A servo motor's plain 19 mm shaft, up to 40 mm long, has to drive a small sun gear through this part at 3,000 rpm. From the sun's shoulder, the motor's face is at 55 mm. The sun has a 12.045 mm shank, 14 mm long. A 20 mm lip seal runs at 5.5 mm, and two 30 × 47 × 9 bearings with a 0.5 mm shim sit from 13 to 31.5 mm. They are held in the housing by a circlip that the part must pass through. A clamp collar with a 22 mm land grips from 39 to 46.5 mm; the tip of its 3 mm keeper screw points inward at 43 mm. Torque is 7.2 N m at the motor's peak and 8.5 N m in an emergency stop. Motors are changed often, and 1,500 of these parts are needed a year.

Everything on this part must run true to the motor shaft, so the journals, the sun's seat and the motor bore are ground in one holding. 42CrMo4 allows the 20 mm seal track to be hardened.

The sun is pressed into a 12 mm bore. The 19.03 mm motor bore starts at 14.5 mm, which leaves 0.5 mm beyond the longest shaft.

The last 13 mm is a sleeve of 21.97 mm outside diameter, with a wall of (21.97 - 19.03) / 2 = 1.47 mm. Two crossed slits, 1 mm wide and 12.5 mm deep, divide it into four fingers that the collar can bend onto the shaft. A 3.2 mm hole leaves the keeper's tip free.

The bearings sit between a circlip groove and a shoulder of only 32.5 mm, low enough for the closed housing circlip to pass over.

CAD program (build123d, mm):

```python
"""Input hub. Origin on the sun's shoulder."""

from build123d import *

EDGE = 0.5  # lead-in on turned edges
SMALL_EDGE = 0.3
SLIP = 0.03  # off a spigot
BEARING_GRIP = 0.01  # on a journal, k5
GROOVE_W = {1.0: 1.1, 1.2: 1.3, 1.5: 1.6, 1.75: 1.85}  # DIN 471 and 472, by the circlip's thickness
HUB_BEARING = (30, 47, 9, 35.2)  # 6906-2RS C3
HUB_CLIP = (28.6, 1.5, 3.5, 5.0)  # DIN 471 30
SEAL_BORE = 20
HUB_SHIM_T = 0.5
RING_L = 26
FLANGE_AT = 48
FLANGE_L = 24
INPUT_L = 19
ADAPTER_L = 31
IN_RING_AT = FLANGE_AT + FLANGE_L
INPUT_AT = IN_RING_AT + RING_L
ADAPTER_AT = INPUT_AT + INPUT_L
MOTOR_FACE = ADAPTER_AT + ADAPTER_L
RING_TEETH_TO = 20.5
PLANET_ROOM = 17
THRUST_T = 0.5
PIN_REACH = PLANET_ROOM + 2 * THRUST_T
SUN_W = PIN_REACH
SUN_SHANK_D = 12
IN_CARRIER_AT = IN_RING_AT + RING_TEETH_TO - PLANET_ROOM - THRUST_T
MOTOR_SHAFT_D = 19
MOTOR_SHAFT_ROOM = 40.5
MOTOR_SHAFT_PLAY = 0.03
MOTOR_BORE = MOTOR_SHAFT_D + MOTOR_SHAFT_PLAY
COLLAR_L = 14
COLLAR_SUNK = 7
COLLAR_LIP = 1.5
SLEEVE_D, SLEEVE_L, SLEEVE_SLIT, SLEEVE_SLIT_L = 22, 13, 1, 12.5  # two crossed slits leave four fingers
KEEPER_Z = 9
KEEPER_HOLE_D = 3.2  # its tip stands free in the sleeve: the loose collar stays on, slit over slit
HUB_SHOULDER_D, HUB_NOSE_L = 32.5, 9.5  # the closed bore circlip passes over the shoulder
SEAL_RING_L = 8
COLLAR_AT = MOTOR_FACE - COLLAR_SUNK - COLLAR_L
HUB_AT = IN_CARRIER_AT + SUN_W
HUB_L = COLLAR_AT + COLLAR_L - COLLAR_LIP - HUB_AT
HUB_FLOOR = MOTOR_FACE - MOTOR_SHAFT_ROOM - HUB_AT
HUB_KEEPER_Z = COLLAR_AT + KEEPER_Z - HUB_AT
HUB_BEARING_AT = INPUT_AT + SEAL_RING_L
HUB_BEARINGS_END = HUB_BEARING_AT + 2 * HUB_BEARING[2] + HUB_SHIM_T


def steps(start, *rows):
    """Turned steps (diameter, from, to), from a start and rows of (diameter, to)."""
    ends = [start] + [to for _, to in rows]
    return [(d, ends[k], to) for k, (d, to) in enumerate(rows)]


def clip_groove(clip, face, way=1):
    """The groove (diameter, from, to) of a circlip that lies against a face, on the side that way points to."""
    middle, width = face + way * clip[1] / 2, GROOVE_W[clip[1]]
    return (clip[0], middle - width / 2, middle + width / 2)


HUB_OUTSIDE = steps(0, (SEAL_BORE, HUB_NOSE_L), (HUB_BEARING[0] + BEARING_GRIP, HUB_BEARINGS_END - HUB_AT),
                    (HUB_SHOULDER_D, HUB_L - SLEEVE_L), (SLEEVE_D - SLIP, HUB_L))
HUB_GROOVE = clip_groove(HUB_CLIP, HUB_BEARING_AT - HUB_AT, -1)


def contour(rows, bore=False, edge=EDGE):
    """The corners (r, z) of turned steps, with a chamfer on each edge that stands out."""
    side, points = -1 if bore else 1, []
    for k, (d, start, end) in enumerate(rows):
        drops = [side * (d - rows[n][0]) / 2 if 0 <= n < len(rows) else d for n in (k - 1, k + 1)]
        size = edge if end - start > 2 * edge else SMALL_EDGE
        if end - start <= 2 * size:  # a low land stays square
            drops = [0, 0]
        points += [(d / 2 - side * size, start), (d / 2, start + size)] if drops[0] > size else [(d / 2, start)]
        points += [(d / 2, end - size), (d / 2 - side * size, end)] if drops[1] > size else [(d / 2, end)]
    return points


def half_section(outside, inside=None, grooves=()):
    """The sketch to revolve between an outer and an inner contour; grooves are (diameter, from, to, open toward +1 or -1)."""
    inside = inside or [(0, outside[0][1]), (0, outside[-1][1])]
    with BuildSketch(Plane.XZ, mode=Mode.PRIVATE) as half:
        Polygon(*outside, *reversed(inside), align=None)
        for d, start, end, side in grooves:
            with Locations((d / 2, start)):
                Rectangle(d / 4, end - start, align=(Align.MIN if side > 0 else Align.MAX, Align.MIN), mode=Mode.SUBTRACT)
    return half.sketch


def turned(outside, inside=None, grooves=(), edge=EDGE):
    return half_section(contour(outside, edge=edge), inside and contour(inside, True, edge), grooves)


def holes(plane, places, d, depth=None):
    with Locations(plane), Locations(*places):
        Hole(d / 2, depth)


def level(z):
    return Plane.XY.offset(z)


def shaft_seat(end, d, depth):
    """A bore with a lead-in, in the end of a shaft."""
    with Locations(end):
        CounterSinkHole(d / 2, d / 2 + EDGE, depth, 90)


with BuildPart() as hub:
    revolve(turned(HUB_OUTSIDE, grooves=[(*HUB_GROOVE, 1)]), Axis.Z)
    shaft_seat(-Plane.XY, SUN_SHANK_D, HUB_FLOOR)
    shaft_seat(level(HUB_L), MOTOR_BORE, HUB_L - HUB_FLOOR)
    holes(Plane((0, SLEEVE_D / 2, HUB_KEEPER_Z), z_dir=(0, 1, 0)), [(0, 0)], KEEPER_HOLE_D, SLEEVE_D / 2)
    with BuildSketch(level(HUB_L)):
        Rectangle(HUB_SHOULDER_D, SLEEVE_SLIT)
        Rectangle(SLEEVE_SLIT, HUB_SHOULDER_D)
    extrude(amount=-SLEEVE_SLIT_L, mode=Mode.SUBTRACT)

result = hub.part
```
